- Spreads the light of small lamps on a circuit board evenly over the windows of a control panel.
- Datum: centre of the panel; z = 0 at the underside of its 1.8 mm black mask. The board's top is at z = -6.7 mm.
- Mask windows, 0.1 mm oversize: a seven-bar digit centred at (0, 11.5), bars 13 x 3 mm at 15 mm pitch; three lamps 3 x 4.6 mm at x = -22, y = 22, 11 and 0.
- Three key rings, 12.6 mm outside and 1.1 mm wide, at (±18, -17.5) and (0, -26), each crossed by three bridges of the mask.
- A 7 mm touch spring stands in the middle of each key, in a round seat under the mask, 9.8 mm outside and 1.5 mm deep.
- Walls round each lamp stop stray light; slots may be cut in them.
- It is trapped between mask and board. 20,000 a year.

There are 19 separate windows: seven bars, three lamps and nine ring arcs. Loose inserts would have to be placed one by one, so I join them all in one moulding that drops in from behind. It is opal polycarbonate, which blurs the lamps' bright spots.

The window pieces stand 1.8 mm high and fill the mask to its front. Behind them runs a net of bars, 1.6 mm wide and 1.5 mm thick. They are narrow, so that the slots in the lamps' walls stay small and little light strays from one window to the next.

Each key's arcs stand on a flat ring with a 10.4 mm hole, which clears the spring's 9.8 mm seat by 0.3 mm all round. The arcs are parted by gaps of 1.4 mm for the mask's bridges. Five round legs reach to 0.1 mm above the board. Once the board is screwed on, the guide can't fall back, and it needs no glue.

The part in CadQuery (millimetres):

```python
"""Light guide. Here the underside of the mask is at z = 45.1, not 0; x and y are as in the brief."""

import math
import cadquery as cq

DRAFT = 0.6
UNIT_DEPTH = 49
LENS_THICK = 2
GLUE_LINE = 0.1
FRAME_THICK = 1.8
FRAME_TOP = UNIT_DEPTH - LENS_THICK - GLUE_LINE
FRAME_UNDER = FRAME_TOP - FRAME_THICK
DIGIT_AT, SEGMENT_PITCH, SEGMENT_LENGTH, SEGMENT_WIDTH = (0, 11.5), 15, 13, 3
SEGMENTS = [(DIGIT_AT[0] + x * SEGMENT_PITCH / 2, DIGIT_AT[1] + y * SEGMENT_PITCH / 2, 90 * abs(x))
            for x, y in ((0, 2), (1, 1), (1, -1), (0, -2), (-1, -1), (-1, 1), (0, 0))]
MODE_LAMPS, LAMP_SIZE = [(-22, 22 - 11 * k, 90) for k in range(3)], (4.6, 3)
KEYS, KEY_D, KEY_RING = [(-18, -17.5), (0, -26), (18, -17.5)], 12.6, 1.1
WINDOW_PLAY, KEY_BRIDGE, RUNNER_WIDTH, RUNNER_THICK = 0.1, 1.2, 1.6, 1.5
RUNNERS = [((-22, 22), (7.5, 22)), ((-22, 11), (-16, 11)), ((-22, 0), (16, 0)), ((3.5, 26.5), (3.5, -20.5)), ((-16, 22), (-16, -11.5)), ((16, 0), (16, -11.5))]
GUIDE_LEGS = [(-16, 22), (1.5, 22), (-16, -6), (16, -6), (3.5, -14)]
BOARD_TOP = 38.4


def post(radius, z0, z1, draft=DRAFT):
    """Upright and round, with this radius at z1, widening toward z0."""
    foot = radius + abs(z1 - z0) * math.tan(math.radians(draft))
    return (
        cq.Workplane("XZ")
        .polyline([(0, z0), (foot, z0), (radius, z1), (0, z1)])
        .close()
        .revolve(360, (0, 0, 0), (0, 1, 0))
    )


def segment_plan():
    half, tip = SEGMENT_WIDTH / 2, SEGMENT_LENGTH / 2
    return cq.Sketch().polygon([(-tip, 0), (half - tip, -half), (tip - half, -half), (tip, 0),
                                (tip - half, half), (half - tip, half), (-tip, 0)])


def lamp_plan():
    return cq.Sketch().rect(*LAMP_SIZE).vertices().fillet(0.7)


def key_ring():
    """Three bridges hold the middle of each key."""
    base = cq.Workplane("XY", origin=(0, 0, FRAME_UNDER))
    gaps = (
        base.polarArray(KEY_D / 2, -90, 360, 3)
        .rect(4 * KEY_RING, KEY_BRIDGE + 2 * WINDOW_PLAY)
        .extrude(FRAME_THICK)
    )
    return base.circle(KEY_D / 2).circle(KEY_D / 2 - KEY_RING).extrude(FRAME_THICK).cut(gaps)


under = FRAME_UNDER - RUNNER_THICK
floor = cq.Workplane("XY", origin=(0, 0, under))

guide = floor.pushPoints(KEYS).circle(KEY_D / 2 - KEY_RING + RUNNER_WIDTH).extrude(RUNNER_THICK)
for (x0, y0), (x1, y1) in RUNNERS:
    guide = guide.union(
        floor.center((x0 + x1) / 2, (y0 + y1) / 2)
        .rect(abs(x1 - x0) + RUNNER_WIDTH, abs(y1 - y0) + RUNNER_WIDTH)
        .extrude(RUNNER_THICK)
    )
guide = guide.cut(floor.pushPoints(KEYS).circle(KEY_D / 2 - KEY_RING).extrude(2 * RUNNER_THICK))

ring = key_ring()
for x, y in KEYS:
    guide = guide.union(ring.translate((x, y, 0)))

for plan, places in ((segment_plan(), SEGMENTS), (lamp_plan(), MODE_LAMPS)):
    light = cq.Workplane("XY", origin=(0, 0, FRAME_UNDER)).placeSketch(plan).extrude(FRAME_THICK, taper=DRAFT)
    for x, y, turn in places:
        guide = guide.union(light.rotate((0, 0, 0), (0, 0, 1), turn).translate((x, y, 0)))

leg = post(RUNNER_WIDTH / 2 - 0.1, under, BOARD_TOP + WINDOW_PLAY)
for x, y in GUIDE_LEGS:
    guide = guide.union(leg.translate((x, y, 0)))

result = guide
```
